We need the housing of an air gripper, 1,500 a year. Datum: pinion axis at mid depth; x from mid length, y back, z up.

Two 20 mm pistons run at z = ±12, from x = -8 to 23.5, at 7 bar. They should land at about 0.5 m/s. Bushes 20 mm in diameter and 12 long fill the left ends, locked by M3 set screws at x = -37. Covers (20 mm spigot, 20.9 mm flange from x = 34) push 165 N onto 21 x 1 circlips at x = 40.

Two 12 x 24 x 6 bearings sit at x = -19.5, outer faces at y = ±14.4; the front one enters last, behind a circlip.

Top, z = 26: four M5 on 50 x 25, and a 15 mm key under 2 high. Back: four M5 on 35 x 40, centred at z = -1.5. Front: two G1/8 ports, a 15.5 x 26 label, and T-slots (5 mouth, 6.4 inside, 5.5 deep) at z = ±17. Jaws close to x = ±44.5. Depth limit 40.

Everything that runs lengthwise suits one extruded section, so the body is 6061-T6 extrusion, 85 x 35 x 55 mm, with the T-slots and rough bores in the die. The bores are honed after all cross-machining, and hard anodising gives the seals and guide rings a wear surface.

The right mouths are 21 mm, so seals pass the 22 mm circlip grooves freely; a 30° cone then leads them into the 20 mm bore. The cross bore is blind: the rear bearing seats on a step relieved to clear its inner ring.

Each port stops 6.7 mm down, 0.8 mm short of the bore. A 1 mm hole finishes the passage and meters the air, which sets the landing speed. An undercut below the port thread lets a stud run down to the floor.

The back threads are 6.5 mm deep, because the drill ends only about 1 mm from the upper bore. The label lies in a 0.5 mm recess.

CAD program (CadQuery, mm):

```python
"""Body."""

import math
import cadquery as cq

EDGE, MOUTH, LEAD_IN = 0.3, 0.5, 30  # chamfers of edges and of bores; degrees of those that a seal passes
METRIC = {3: (0.5, 2.5), 5: (0.8, 4.2), 6: (1, 5)}  # thread: pitch, tap drill
BODY_L, BODY_W, BODY_H, BODY_TOP = 85, 35, 55, 26
BODY_CHAMFER, END_CHAMFER, DIE_R = 1, 0.8, 0.3
BORE, ROD_Z = 20, 12
SLOT_W, TOP_SLOT, BOTTOM_SLOT = 15, 2, 4  # the top slot takes a 15 mm locating key
T_Z, T_MOUTH, T_W, T_LIP, T_DEPTH = 17, 5, 6.4, 3, 5.5  # T-slots for 5 mm magnetic switches
MOUNT, MOUNT_SINK, TOP_HOLES = 5, 5.6, (50, 25)  # M5 mounting holes
TOP_THREAD, TOP_DRILL = 8.2, 9.5  # screws go in 5, all in full thread, and end 0.8 above the T-slot, where the front pair runs out
BACK_HOLES, BACK_Z = (35, 40), -1.5
BACK_THREAD, BACK_DRILL = 6.5, 7.4  # screws go in 6 at most; the upper pair ends 0.9 from the bore
PORT_X, PORT_Z = 23.5, 8
PORT_D = 9.728
PORT_SINK = 10
PORT_DEPTH = 6.7  # blind, 0.8 short of the bore; takes air fittings with studs to 6.5 long
PORT_THREAD, PORT_RELIEF = 4, 9.8  # the thread ends in an undercut, so that a stud runs free down to the floor
FEED_D, FEED_DEPTH = 1, 10  # from the port's floor into the bore; meters the air, so that a piston lands at about 0.5 m/s
SET_X, SET_D, SET_SINK = -37, 3, 3.6  # M3 holes for the set screws of the bushes
SET_Z = 11.2  # 0.8 off the rods' level, for a wall to the T-slots
COVER_BORE = 21  # for the cover's flange; piston seal and cover O-ring pass its circlip groove untouched, and a cone leads them into the bore
COVER_FLOAT = 0.2  # between cone and circlip; the air holds the cover on the circlip
LABEL_X, LABEL_W, LABEL_H, LABEL_R = 2.5, 15.5, 26, 4
RECESS, RECESS_GAP = 0.5, 0.25  # the label lies in a recess
PINION_X = -19.5
BEARING_OD = 24
BEARING_Y = 14.4  # outer faces of both bearings
SEAT_RELIEF_D, SEAT_RELIEF = 20, 0.6  # clears the rear inner ring
CLIP_GROOVE = 25.2
CLIP_SLOT = 1.3
COVER_CLIP_T, COVER_CLIP_GROOVE, COVER_CLIP_SLOT, COVER_CLIP_EDGE = 1, 22, 1.1, 1.5  # DIN 472 21 x 1
COVER_L = 15
SPIGOT_END = 9
END, FRONT = BODY_L / 2, -BODY_W / 2
RECESS_SIZE, RECESS_R = (LABEL_W + 2 * RECESS_GAP, LABEL_H + 2 * RECESS_GAP), LABEL_R + RECESS_GAP
CONE_L = (COVER_BORE - BORE) / 2 / math.tan(math.radians(LEAD_IN))
COVER_CLIP_X = END - COVER_CLIP_EDGE - COVER_CLIP_T
COVER_X = COVER_CLIP_X - COVER_L
COVER_STEP = COVER_X + SPIGOT_END - COVER_FLOAT
MIDDLE = BODY_TOP - BODY_H / 2


def body_block():
    """The outline with its chamfers, without slots."""
    return (
        cq.Workplane("XY", origin=(0, 0, MIDDLE))
        .box(BODY_L, BODY_W, BODY_H)
        .edges("|X")
        .chamfer(BODY_CHAMFER)
        .faces("|X")
        .edges()
        .chamfer(END_CHAMFER)
    )


def body_section():
    """The extruded section with its slots."""
    bottom_slot = (
        cq.Workplane("YZ", origin=(0, 0, BODY_TOP - BODY_H))
        .rect(SLOT_W, 2 * BOTTOM_SLOT)
        .extrude(END, both=True)
    )
    t_mouths = (
        cq.Workplane("YZ")
        .pushPoints([(FRONT, T_Z), (FRONT, -T_Z)])
        .rect(2 * T_DEPTH, T_MOUTH)
        .extrude(END, both=True)
    )
    t_y = FRONT + (T_LIP + T_DEPTH) / 2
    t_heads = (
        cq.Workplane("YZ")
        .pushPoints([(t_y, T_Z), (t_y, -T_Z)])
        .rect(T_DEPTH - T_LIP, T_W)
        .extrude(END, both=True)
    )
    top_slot = (
        cq.Workplane("YZ", origin=(0, 0, BODY_TOP))
        .rect(SLOT_W, 2 * TOP_SLOT)
        .extrude(END, both=True)
    )
    return (
        cq.Workplane("XY", origin=(0, 0, MIDDLE))
        .box(BODY_L, BODY_W, BODY_H)
        .cut(bottom_slot)
        .cut(t_mouths)
        .cut(t_heads)
        .edges("|X")
        .filter(
            lambda e: abs(e.Center().y) < BODY_W / 2 - 0.1
            or abs(e.Center().z - MIDDLE) < BODY_H / 2 - 0.1
        )
        .fillet(DIE_R)
        .cut(top_slot)
        .edges("|X and >Z")
        .filter(lambda e: abs(e.Center().y) < SLOT_W / 2 + 0.1)
        .chamfer(EDGE)  # edges of the locating slot
    )


front = cq.Workplane("XZ", origin=(0, FRONT, 0))
back = cq.Workplane("ZX", origin=(0, -FRONT, BACK_Z))
top = cq.Workplane("XY", origin=(0, 0, BODY_TOP))

body = body_block().intersect(body_section())

# Cylinder bores: mouths, cover seats and circlip grooves
body = (
    body.copyWorkplane(cq.Workplane("ZY", origin=(-END, 0, 0)))
    .pushPoints([(ROD_Z, 0), (-ROD_Z, 0)])
    .cskHole(BORE, BORE + 2 * MOUTH, 2 * LEAD_IN)
)
groove_x = END - COVER_CLIP_EDGE - COVER_CLIP_SLOT
mouth_x = END - MOUTH / math.tan(math.radians(LEAD_IN))
cover_seat = (
    cq.Workplane("XY")
    .polyline(
        [
            (COVER_STEP, 0),
            (COVER_STEP, BORE / 2),
            (COVER_STEP + CONE_L, COVER_BORE / 2),
            (groove_x, COVER_BORE / 2),
            (groove_x, COVER_CLIP_GROOVE / 2),
            (groove_x + COVER_CLIP_SLOT, COVER_CLIP_GROOVE / 2),
            (groove_x + COVER_CLIP_SLOT, COVER_BORE / 2),
            (mouth_x, COVER_BORE / 2),
            (END, COVER_BORE / 2 + MOUTH),
            (END, 0),
        ]
    )
    .close()
    .revolve(360, (0, 0, 0), (1, 0, 0))
)
for z in (ROD_Z, -ROD_Z):
    body = body.cut(cover_seat.translate((0, 0, z)))

# cross bore for both bearings
clip_groove = (
    cq.Workplane("XZ", origin=(PINION_X, -BEARING_Y, 0))
    .circle(CLIP_GROOVE / 2)
    .extrude(CLIP_SLOT)
)
body = (
    body.copyWorkplane(front)
    .pushPoints([(PINION_X, 0)])
    .cskHole(BEARING_OD, BEARING_OD + 2 * EDGE, 90, BEARING_Y - FRONT)
    .pushPoints([(PINION_X, 0)])
    .hole(SEAT_RELIEF_D, BEARING_Y - FRONT + SEAT_RELIEF)
    .cut(clip_groove)
)

ports = [(PORT_X, PORT_Z), (PORT_X, -PORT_Z)]  # upper port closes, lower port opens
port_reliefs = (
    cq.Workplane("XZ", origin=(0, FRONT + PORT_DEPTH, 0))
    .pushPoints(ports)
    .circle(PORT_RELIEF / 2)
    .extrude(PORT_DEPTH - PORT_THREAD)
)
body = (
    body.copyWorkplane(front)
    .pushPoints(ports)
    .cskHole(PORT_D, PORT_SINK, 90, PORT_THREAD)
    .cut(port_reliefs)
    .copyWorkplane(front)
    .pushPoints(ports)
    .hole(FEED_D, FEED_DEPTH)
    .pushPoints([(SET_X, SET_Z), (SET_X, -SET_Z)])
    .cskHole(SET_D, SET_SINK, 90, -FRONT)
)

label_recess = (
    cq.Workplane("XZ", origin=(LABEL_X, FRONT, 0))
    .rect(*RECESS_SIZE)
    .extrude(-RECESS)
    .edges("|Y")
    .fillet(RECESS_R)
)
body = body.cut(label_recess)

# Mounting holes
body = (
    body.copyWorkplane(top)
    .rarray(*TOP_HOLES, 2, 2)
    .cskHole(MOUNT, MOUNT_SINK, 90, TOP_THREAD)
    .rarray(*TOP_HOLES, 2, 2)
    .hole(METRIC[MOUNT][1], TOP_DRILL)
)
body = (
    body.copyWorkplane(back)
    .rarray(BACK_HOLES[1], BACK_HOLES[0], 2, 2)
    .cskHole(MOUNT, MOUNT_SINK, 90, BACK_THREAD)
    .rarray(BACK_HOLES[1], BACK_HOLES[0], 2, 2)
    .hole(METRIC[MOUNT][1], BACK_DRILL)
)

result = body
```
